- Closes the top of a cornet valve and stops its stroke both ways.
- Datum: the shoulder under the housing's male thread. The thread is 21.5 x 0.5 mm and ends 3.4 mm above; the shoulder is 22 mm across.
- Upper stop: a 12.5 mm felt on the moving stem must meet the cap's inside 4.5 mm above the datum.
- Lower stop: a 12.5 mm felt under the button must meet the cap's outside 9 mm above the datum. The button's skirt, 13 mm bore and 15.5 mm outside, then reaches down to 7.5 mm.
- The stem is 5.5 mm in diameter and is guided elsewhere. Air must pass in and out beside it.
- Load: 50 N down from a hard-pressed button.
- The next caps stand 24.5 mm away.
- The player unscrews it with damp fingers.
- 1,500 a year, in plain sight.

Both stops sit on one turned piece, so the cap adds only one length to the stroke's tolerance, the 4.5 mm between them. The floor inside is 4.5 mm above the datum; a collar outside rises to 9 mm. The collar is 11.6 mm at its base and narrows upward, so the button's skirt drops round it.

The hole is 6.2 mm: 0.7 mm over the stem lets air through and keeps the cap from rubbing.

It is C360 brass turned from bar, then silver-plated. At 23 mm outside it leaves 1.5 mm to the next cap, and a skirt of only 0.75 mm over the thread. A knurling wheel could fold that, so the grip is knurled on the solid bar first, and the inside is drilled, undercut and threaded afterwards. The skirt's end bears on the housing's shoulder, at about 3 MPa under 50 N.

The model, in FreeCAD:

```python
"""Top cap. The datum, the housing's shoulder, lies at z = 128 (TOP_SEAT); z points up."""

import FreeCAD as App
import Part
from FreeCAD import Vector
from math import cos, pi, radians, sqrt

KNURL_PITCH, KNURL_HELIX, KNURL_DEPTH = 1.4, 30, 0.13  # of the grip; the helix is in degrees
TOP_THREAD, TOP_SEAT, TOP_CAP_D, COLLAR_TOP = 21.5, 128, 23, 137
CAP_DEPTH = 4.5
STEM_D = 5.5
STEM_PLAY = 0.7


def turned(*points):
    """A round piece about z, from its half section in (radius, z)."""
    outline = [Vector(r, 0, z) for r, z in points]
    section = Part.Face(Part.makePolygon(outline + outline[:1]))
    return section.revolve(Vector(0, 0, 0), Vector(0, 0, 1), 360)


def top_cap_blank():
    r, thread, hole, floor = TOP_CAP_D / 2, TOP_THREAD / 2, (STEM_D + STEM_PLAY) / 2, TOP_SEAT + CAP_DEPTH
    return turned((thread, TOP_SEAT), (r - 0.3, TOP_SEAT), (r, TOP_SEAT + 0.3), (r, floor + 0.6), (r - 0.8, floor + 1.4),
                  (5.8, floor + 2), (5.5, COLLAR_TOP - 0.5), (5, COLLAR_TOP), (hole, COLLAR_TOP), (hole, floor), (thread, floor))


piece = top_cap_blank()
d = TOP_CAP_D
low = TOP_SEAT + 1
high = TOP_SEAT + CAP_DEPTH + 0.4

side, length = KNURL_DEPTH * sqrt(2), (high - low) / cos(radians(KNURL_HELIX))
count = round(pi * d / KNURL_PITCH)
for hand in (1, -1):
    groove = Part.makeBox(side, side, length, Vector(-side / 2, -side / 2, -length / 2))
    groove.rotate(Vector(0, 0, 0), Vector(0, 0, 1), 45)
    groove.rotate(Vector(0, 0, 0), Vector(1, 0, 0), hand * KNURL_HELIX)
    groove.translate(Vector(d / 2, 0, (low + high) / 2))
    grooves = [groove.rotated(Vector(0, 0, 0), Vector(0, 0, 1), 360 * i / count) for i in range(count)]
    piece = piece.cut(grooves)

result = piece
Part.show(result)
```
